The lower end of each drone motor's spinning steel can is open and in plain sight. Finish it with a ring that also sets the height of the magnets during assembly.

z = 0 is the can's end, with z pointing away from the can. The can is 26.5 mm outside and 25 mm inside. The magnet ring, 25 mm outside and 22.4 mm inside, must start exactly 1 mm inside the can. The fixed stator, 22 mm across, stands in the middle. The arm's fixed surface lies at z 3.6, and nothing may touch it while turning.

The ring turns at up to 11,000 rpm in open air and is seen from all sides, so it should carry the product's copper accent colour. It must not draw the magnets' field out of the can. Quantity: 80,000 a year.

Aluminium 6061 suits both demands: it leaves the magnetic field alone and takes a coloured anodised finish. A ring this simple is turned.

It has two steps. A spigot, 24.96 mm across and 1 mm long, enters the can and centres the ring with 0.04 mm of play. The magnets stand on its end, so their height needs no gauge. Outside, a flange of the can's own 26.5 mm diameter covers the cut edge and is bonded to it.

The flange is 1.4 mm thick, which leaves 2.2 mm to the arm. Its outer edge has a 0.6 mm chamfer. The bore is 23.8 mm: 0.9 mm clear of the stator all round, while the spigot keeps a wall of nearly 0.6 mm for the magnets to rest on.

The part in FreeCAD (millimetres):

```python
"""End ring. z = 0 on the can's end; the magnets stand on its spigot."""

import FreeCAD as App
import Part
from FreeCAD import Vector

CAN_D = 26.5
CAN_BORE = 25
RING_H, RING_BORE, RING_SPIGOT = 1.4, 23.8, 1


def turned(points):
    """A body of revolution about z from (radius, z) corners."""
    corners = [Vector(r, 0, z) for r, z in points]
    profile = Part.Face(Part.makePolygon(corners + corners[:1]))
    return profile.revolve(Vector(0, 0, 0), Vector(0, 0, 1), 360)


RING_RIM = [(CAN_D / 2, 0), (CAN_D / 2, RING_H - 0.6), (CAN_D / 2 - 0.6, RING_H), (RING_BORE / 2, RING_H)]

ring = turned([(RING_BORE / 2, -RING_SPIGOT), (CAN_BORE / 2 - 0.02, -RING_SPIGOT), (CAN_BORE / 2 - 0.02, 0), *RING_RIM])

result = ring
Part.show(result)
```
